This is the left-hand piece of the moulded base under a bedside cabinet. Take the case's front left corner, at its underside, as datum. The base's outer edge stands 24 mm outside the case at the left and front, under a top with 44 mm corner radii. The front piece, 60 mm wide and 43 mm high with a 13 × 12 mm moulding on its upper edge, meets this one in a 45 degree joint whose inner corner lies 36 mm in and 36 mm back. It stands on a glide 3 mm high, 31 mm in and 11 mm forward, which carries this corner too. A rear rail, also 43 mm high, butts against the inner face from 394 to 464 mm back. The case's side has pilots for 4 × 35 mm screws, 9 mm in, at 122 and 342 mm back. Up to 750 N comes down on this piece, over floors that are mopped. Six hundred are made a year.

The profile has to run on from the front piece, so this is the same section in solid oak: 60 × 43 mm, moulded on the outer upper edge and rounded to 44 mm at the front corner. It is moulded before gluing and mitred at the front.

Two 10 mm dowel holes, 21 mm deep, cross the mitre and keep the profiles in line. They lie 19 mm above the underside, below the moulding, and end well inside the outer face. Two biscuit slots, one above the other, take the rear rail. The case screws are shorter than the piece is high, so 10 mm counterbores 27 mm deep let them reach 19 mm into the side panel. A 1.5 mm pilot near the rear end takes a nailed glide that lifts the wood off the wet floor.

The model, in CadQuery:

```python
"""Left plinth.

The origin is midway across the case's front, level with the plinth's underside:
276 mm to the right of the case's front left corner and 43 mm below it.
x runs to the right, y to the back and z up.
"""

import math

import cadquery as cq

CASE_W, CASE_D = 552, 464
POST_R = 20
SIDE_T = 18
PLAY = 0.5
INSIDE_X = CASE_W / 2 - SIDE_T
OVERHANG = 24
CORNER_R = POST_R + OVERHANG
OGEE_W, OGEE_H, OGEE_R, UNDER_R = 13, 12, 9, 2
PLINTH_H = 43
PLINTH_W, REAR_PLINTH_W = 60, 70
NAIL_D = 2
NAIL_L = 15
REAR_GLIDE = (270, 436)
HALF_W = CASE_W / 2 + OVERHANG
INNER_X, INNER_Y = HALF_W - PLINTH_W, PLINTH_W - OVERHANG
MITRE_DOWEL_D, MITRE_DOWEL_L, MITRE_DOWELS, MITRE_DOWEL_Z = 10, 40, (12, 30), 19
BIG_BISCUIT = (47, 15, 100)
BISCUIT_T = 4
BISCUIT_Z = (12, 26)
SIDE_SCREWS = (-110, 110)
CASE_SCREW_L = 35
LONG_BITE = 19
COUNTERBORE_D = 10
PILOT = {2: 1.5, 3: 2.1, 3.5: 2.5, 4: 2.8}  # drills by screw size
CLEAR = {3: 3.4, 3.5: 4, 4: 4.5, 5: 5.5}


def slot_centre(biscuit):
    """How far outside the joint's face the biscuit cutter's axis stays."""
    return biscuit[2] / 2 - biscuit[1] / 2 - PLAY


def ogee(height):
    """Cove and round, in (distance out from the edge, height from the upper face)."""
    turn = (-OGEE_W / 2, -OGEE_H / 2)
    return (
        cq.Workplane(cq.Plane((HALF_W, CASE_D, height), (1, 0, 0), (0, -1, 0)))
        .moveTo(-OGEE_W, 0)
        .radiusArc(turn, -OGEE_R)
        .radiusArc((0, -OGEE_H), OGEE_R)
        .lineTo(1, -OGEE_H)
        .lineTo(1, 1)
        .lineTo(-OGEE_W, 1)
        .close()
    )


def moulded_slab(height):
    slab = (
        cq.Workplane(origin=(0, -OVERHANG, 0))
        .box(2 * HALF_W, CASE_D + OVERHANG, height, centered=(True, False, False))
        .edges("|Z and <Y")
        .fillet(CORNER_R)
        .faces("<Z")
        .edges("not >Y")
        .fillet(UNDER_R)
    )
    path = (
        cq.Workplane(origin=(0, 0, height))
        .moveTo(HALF_W, CASE_D)
        .lineTo(HALF_W, CORNER_R - OVERHANG)
        .tangentArcPoint((HALF_W - CORNER_R, -OVERHANG), relative=False)
        .lineTo(CORNER_R - HALF_W, -OVERHANG)
        .tangentArcPoint((-HALF_W, CORNER_R - OVERHANG), relative=False)
        .lineTo(-HALF_W, CASE_D)
    )
    return slab.cut(ogee(height).sweep(path))


# From below, as (y, x)
SIDE_FIXINGS = [(CASE_D / 2 + y, INSIDE_X + SIDE_T / 2) for y in SIDE_SCREWS]


def make_right_plinth():
    outline = [(HALF_W, -OVERHANG), (HALF_W, CASE_D), (INNER_X, CASE_D), (INNER_X, INNER_Y)]
    plinth = moulded_slab(PLINTH_H).intersect(
        cq.Workplane().polyline(outline).close().extrude(PLINTH_H)
    )

    # Two dowels keep the mouldings in line across each mitre.
    mitre = cq.Plane((INNER_X, INNER_Y, MITRE_DOWEL_Z), (1, -1, 0), (-1, -1, 0))
    plinth = (
        plinth.copyWorkplane(cq.Workplane(mitre))
        .pushPoints([(out * math.sqrt(2), 0) for out in MITRE_DOWELS])
        .hole(MITRE_DOWEL_D, MITRE_DOWEL_L / 2 + 1)
    )

    # Biscuit slots for the butt joint with the rear plinth
    for z in BISCUIT_Z:
        plinth = plinth.cut(
            cq.Workplane(origin=(INNER_X - slot_centre(BIG_BISCUIT), CASE_D - REAR_PLINTH_W / 2, z))
            .circle(BIG_BISCUIT[2] / 2)
            .extrude(BISCUIT_T / 2, both=True)
        )

    # Counterbored case screws and the glide's nail, all from below
    head_z = PLINTH_H + LONG_BITE - CASE_SCREW_L
    return (
        plinth.copyWorkplane(cq.Workplane("YX"))
        .pushPoints(SIDE_FIXINGS)
        .hole(COUNTERBORE_D, head_z)
        .copyWorkplane(cq.Workplane("YX", origin=(0, 0, head_z)))
        .pushPoints(SIDE_FIXINGS)
        .cskHole(CLEAR[4], 2 * 4, 90)
        .copyWorkplane(cq.Workplane("YX"))
        .pushPoints([REAR_GLIDE[::-1]])
        .hole(PILOT[NAIL_D], NAIL_L)
    )


result = make_right_plinth().mirror("YZ")
```
